- 300 a year, for the rear of an indoor delivery robot.
- It carries two charging strips and insulates them from the steel chassis: 25.6 V, 6 A.
- Datum: the outer face of the chassis wall, at the middle between the strips.
- Brass strips: 100 long, 12 high and 2 thick, level, 22 apart between centres. Their outer faces must stand 17 out from the wall.
- Each strip has two M4 studs, 60 apart, that run back through the wall in insulating bushes.
- The wall is 3 thick. It has two 4.5 mm holes at 45 on each side, level with the datum, for M4 screws from inside.
- A cover outside leaves an opening of 110 by 38 round the strips. Nothing behind it should show.
- A dock's sprung contacts press on the strips and may slide along them.

Acetal insulates, takes a thread and mills cleanly. The block is sawn from bar, and its two grooves and six holes are cut in one set-up.

It measures 112 by 40, which closes the cover's opening with 1 mm to spare at each edge. Its thickness follows from the strips: 17 out, less 2 of brass, plus a 1 mm groove, makes 16.

The grooves are 12.4 wide and run from end to end. They keep the strips level when a contact slides along them, while the brass still stands 1 mm proud for the dock. Between the strips 9.6 mm of plastic remains.

Four 4.5 mm holes let the studs through. The two fixing holes lie midway between the grooves and are threaded M4. An M4 × 16 screw from inside the wall reaches 13 mm into the block, so its tip stays 3 mm under the face and away from the contacts.

The part in OpenSCAD (millimetres):

```openscad
// Charging block. Insulates the two charging strips from the chassis. Its back lies on the wall at z = 0, and +z points out from the wall.

$fn = 96;

CHARGE_PITCH = 22;
CHARGE_STRIP = [100, 12, 2];
CLEAR_M4 = 4.5;
CHARGE_BLOCK = [112, 40, 16];
CHARGE_STUDS = 60;
CHARGE_SCREWS = 90;

module holes(d, points, start = -1, end = 20) {
    for (p = points)
        translate([p[0], p[1], start])
            cylinder(d = d, h = end - start);
}

module block(width, depth, z0, z1, x = 0, y = 0) {
    translate([x - width / 2, y - depth / 2, z0])
        cube([width, depth, z1 - z0]);
}

module insulator() {
    difference() {
        block(CHARGE_BLOCK[0], CHARGE_BLOCK[1], 0, CHARGE_BLOCK[2]);

        for (s = [-1, 1])
            block(CHARGE_BLOCK[0] + 2, CHARGE_STRIP[1] + 0.4, CHARGE_BLOCK[2] - 1, 30, y = s * CHARGE_PITCH / 2);

        holes(CLEAR_M4, [for (s = [-1, 1], t = [-1, 1]) [s * CHARGE_STUDS / 2, t * CHARGE_PITCH / 2]]);
        holes(4, [for (s = [-1, 1]) [s * CHARGE_SCREWS / 2, 0]]);
    }
}

insulator();
```
